Soil and water get into the open end of the rover's probe arm, and the screws that clamp the probe's holder there could crush its thin wall. One piece should cure both.

The tube is aluminium, 9.5 mm outside and 7.5 mm inside. From its end face, two horizontal M2.5 screws cross it 7 and 17 mm in, and both are tightened with locknuts. Outside the tube, the holder leaves a round space 12.4 mm across for the first 10 mm. The bore is clear for at least 50 mm. The end is pushed near wet soil many times a day. We build ten arms a year, one plug in each.

Acetal takes up hardly any water, doesn't corrode against aluminium and turns easily, which suits ten small round pieces a year.

The shank is 7.2 mm across, so it slides into the 7.5 mm bore by hand. It is 22 mm long and so reaches 5 mm past the inner screw. When the nuts are tightened, the wall can move in by only 0.15 mm a side before it rests on the plug. Two 2.7 mm cross holes, 7 and 17 mm from the shoulder, let the same screws hold the plug, so it needs no glue and comes out with them.

The head is 12 mm across and 10 mm long. It covers the tube's sawn edge with 1.25 mm to spare all round and still clears the holder by 0.2 mm. A 1 mm chamfer leads the shank into the bore, and another takes the sharp edge off the nose.

The part in build123d (millimetres):

```python
"""End plug. Closes the tip tube, and backs its wall under the holder's screws."""

from build123d import *

UP = (Align.CENTER, Align.CENTER, Align.MIN)
DOWN = (Align.CENTER, Align.CENTER, Align.MAX)
CLEAR_M25 = 2.7
TIP_START = 108
TIP_LENGTH = 201
TIP_END = TIP_START + TIP_LENGTH
HOLDER_PINS = (292, 302)
PLUG_D, PLUG_HEAD = 12, 10
PLUG_SHANK_D, PLUG_SHANK = 7.2, 22

with BuildPart() as plug:
    Cylinder(PLUG_D / 2, PLUG_HEAD, align=UP)
    Cylinder(PLUG_SHANK_D / 2, PLUG_SHANK, align=DOWN)
    rims = plug.edges().filter_by(GeomType.CIRCLE).sort_by(Axis.Z)
    chamfer([rims[0], rims[-1]], 1)
    with Locations(*[Plane.YZ.shift_origin((0, 0, x - TIP_END)) for x in HOLDER_PINS]):
        Hole(CLEAR_M25 / 2)

result = plug.part
```
